- Fixing point for an electrical cabinet on the end of a steel frame; one at each corner of the cabinet's back.
- Frame side: upright posts of 60 × 60 mm square tube with a 4 mm wall and outer corners rounded to 8 mm, which may be welded to.
- Cabinet side: 3 mm sheet with 11 mm holes, 940 mm apart across and 660 mm apart in height. The holes lie over the middle of the posts.
- M10 × 16 bolts go in from inside the cabinet, each with a 1.5 mm sealing washer.
- The cabinet weighs about 120 kg, and its centre lies some 150 mm in front of its back.
- The frame shakes a little with a pump motor, outdoors.
- 160 a year.

Strength hardly matters here: each bolt carries about 300 N down, and the upper pair together about 270 N outward. The problem is the thread. In the post's 4 mm wall an M10 would have fewer than three turns, and nobody can hold a nut inside a closed tube.

So I weld on a small block of S355, cut from 15 mm plate and tapped M10 right through. After sheet and washer the bolt enters 11.5 mm, more than its own diameter, and its end stops 3.5 mm short of the post.

The block is 36 mm wide, which leaves 4 mm of the post's 44 mm flat on either side, enough for a fillet weld with 4 mm legs, and 60 mm high. Its corners are rounded to 4 mm. It also holds the cabinet 15 mm off the posts, so that rain and dust can fall through behind it.

The model, in FreeCAD:

```python
"""Cabinet lug."""

import FreeCAD as App
import Part
from FreeCAD import Vector

CABINET_LUG_T = 15
size = 10

shape = Part.makeBox(36, 60, CABINET_LUG_T, Vector(-18, -30, 0))
corners = [e for e in shape.Edges if abs(e.BoundBox.ZLength - CABINET_LUG_T) < 0.01]
plate = shape.makeFillet(4, corners)

hole = Part.makeCylinder(size / 2, CABINET_LUG_T + 2, Vector(0, 0, -1))

result = plate.cut(hole)
Part.show(result)
```
